- Closes the front of a small camera that hangs under a quadcopter, and holds its circuit board.
- Datum: middle of the camera's front face; x to the side, y up, z forward.
- Case: an open box whose mouth is 56.4 x 38.4 mm inside, with its edge at z 0.
- Circuit board: 1.2 mm thick, front face at z -12.1, with 2.4 mm holes at x ±23, y ±14. It rests on four hollow posts of the case, 6.9 mm across, whose 1.3 mm ends have matching holes, reached from the back.
- Lens barrel: 14 mm across, at x 10.5, y 5.7, with its end at z 2.6. A hood with a 16.8 mm spigot, 1.5 mm long, and a hollow skirt 23 mm across sits round it and is glued on; the hood's inner rim is 0.2 mm in front of the barrel's end.
- No screws may show from the front.
- Load: the 0.69 kg craft may fall half a metre onto the hood, 3.4 J.
- 50,000 a year.

With no screws allowed in front, the front itself has to take them from behind. I give a 1.5 mm ABS plate four hollow bosses that reach back to the board at z -12.1. A 9.5 mm tapping screw passes the end of the case's post and the board, 2.5 mm together, and bites 7 mm into its boss. Four screws thus hold case, board and front at once, and a light blow on the hood goes through the bosses and the board to the case. A hard one does not: a few tens of newtons bend the plate by 0.2 mm, and the hood then lands on the lens barrel. To stop the craft within 10 mm takes 340 N, so the lens and the middle of the board, which is free between its four posts, take most of the fall. Whether the plate, the lens and the board survive the 3.4 J fall must be tested.

The plate measures 56.1 x 38.1 mm and sits in the mouth with 0.15 mm a side, flush with the edge. A 17 mm hole takes the hood's spigot with 0.1 mm a side, which leaves room for glue.

The bosses are 4.4 mm across at their ends and widen slightly toward the plate for draft. The pilot holes run 10 mm deep, so the screws never bottom and little thick plastic is left to sink the face. An oval, 0.3 mm deep, is recessed in the face.

CAD program (CadQuery, mm):

```python
"""Camera front. The origin is on the camera's tilt axis; the middle of the front face is at (0, -31.7, 14.3)."""

import math
import cadquery as cq

WALL = 1.5
CORE_DRAFT = 0.6  # ribs, bosses and bores
PILOT_D = 1.76
BOSS_D = 4.4
CAMERA_W, CAMERA_H, CAMERA_TOP, CAMERA_Z = 59, 41, -11.2, (-10.7, 14.3)
CAMERA_MID = CAMERA_TOP - CAMERA_H / 2
CAMERA_WALL = 1.3
CAMERA_LENS = (10.5, -26)
BARREL_D = 14
OVAL_X, OVAL, OVAL_DEPTH = -5, (36, 24), 0.3
CAMERA_SCREWS = [(x, CAMERA_MID + y) for x in (-23, 23) for y in (-14, 14)]
MODULE_Z = 1
MODULE_THICK = 1.2


def lean(height, degrees=CORE_DRAFT):
    return abs(height) * math.tan(math.radians(degrees))


def screw_boss(at, top, foot, depth):
    """A boss that rises from foot to top, with a pilot hole and its lead-in."""
    way = math.copysign(1, foot - top)
    corners = [
        (0, top + way * depth), (PILOT_D / 2 - lean(depth), top + way * depth), (PILOT_D / 2, top + way * 0.3),
        (PILOT_D / 2 + 0.3, top), (BOSS_D / 2, top), (BOSS_D / 2 + lean(foot - top), foot), (0, foot),
    ]
    return (
        cq.Workplane("XZ")
        .polyline(corners).close()
        .revolve(360, (0, 0, 0), (0, 1, 0))
        .translate((*at, 0))
    )


half, face = CAMERA_W / 2 - CAMERA_WALL - 0.15, CAMERA_Z[1]
plate = (
    cq.Sketch()
    .rect(2 * half, CAMERA_H - 2 * (CAMERA_WALL + 0.15))
    .vertices().fillet(0.8)
)
front = (
    cq.Workplane("XY", origin=(0, CAMERA_MID, face - WALL))
    .placeSketch(plate)
    .extrude(WALL, taper=CORE_DRAFT)
)

oval = cq.Workplane("XY", origin=(OVAL_X, CAMERA_MID, face)).slot2D(*OVAL).extrude(-OVAL_DEPTH)
front = front.cut(oval)

for at in CAMERA_SCREWS:
    front = front.union(screw_boss(at, MODULE_Z + MODULE_THICK, face - WALL, 10))

barrel = cq.Workplane("XY", origin=(*CAMERA_LENS, face)).circle((BARREL_D + 3) / 2).extrude(-WALL)
result = front.cut(barrel)
```
